- It draws cutting fume from beside a laser cut and leads it straight through an electrical cabinet to an extractor hose of 160 mm bore.
- Datum: axis of the tube being cut, 1,220 mm above the floor. Distances run sideways from it.
- Round holes of 160 mm wait in the cabinet's inner wall at 475 mm and in its outer frame at 930 mm. Both are steel sheet, centred 1,215 mm above the floor.
- The largest tube reaches 115 mm from the axis.
- The cutting nozzle travels out to 230 mm, at 1,225 mm above the floor or higher.
- Hot sparks and metal dust pass inside; none may reach the cabinet.
- 120 a year.

A single straight steel tube crosses the cabinet without a joint inside it, so sparks have no seam to escape through. S235 tube with a 2 mm wall welds to the sheets and takes the hose directly. At 160 mm outside it would have no play in the two 160 mm holes, and a tube slightly over size wouldn't enter them. So the outside is 159 mm, give or take 0.5 mm. That leaves 0.25 to 0.75 mm all round, which a weld right round each hole closes; the hose's clamp takes up the same play.

On its axis the duct runs from 340 to 980 mm, which leaves 48 mm beyond the outer frame for the hose.

The mouth is sawn at 30 degrees, opening upward. Its lower lip reaches in to 294 mm, 179 mm from the largest tube, and lies below the nozzle. Its upper lip stays back at 386 mm, 156 mm beyond the nozzle's farthest place. One mitre cut and one square cut make the whole part.

The model, in build123d:

```python
"""Fume duct. Its mouth is cut at 30 degrees.

The origin lies on the duct's axis, 340 mm sideways from the axis of the tube being cut; z runs outward to the hose and x points up.
"""

from build123d import *

SKIN = 2  # wall of the duct
DUCT_D = 159  # outside; the cabinet's holes are 160
DUCT_Y = (340, 980)
CENTRE = [(0, 0)]
CUT = Mode.SUBTRACT


def drum(d, span, at=CENTRE, plane=Plane.XY, mode=Mode.ADD):
    """Cylinders at the points of a plane, between two levels along its normal."""
    with Locations(*[plane.location * Pos(u, v, sum(span) / 2) for u, v in at]):
        Cylinder(d / 2, abs(span[1] - span[0]), mode=mode)


def holes(at, d, span, plane=Plane.XY):
    drum(d, span, at, plane, CUT)


length = DUCT_Y[1] - DUCT_Y[0]
with BuildPart() as part:
    drum(DUCT_D, (-DUCT_D, length))
    holes(CENTRE, DUCT_D - 2 * SKIN, (-DUCT_D, length))
    split(bisect_by=Plane.XY.rotated((0, -30, 0)))

result = part.part
```
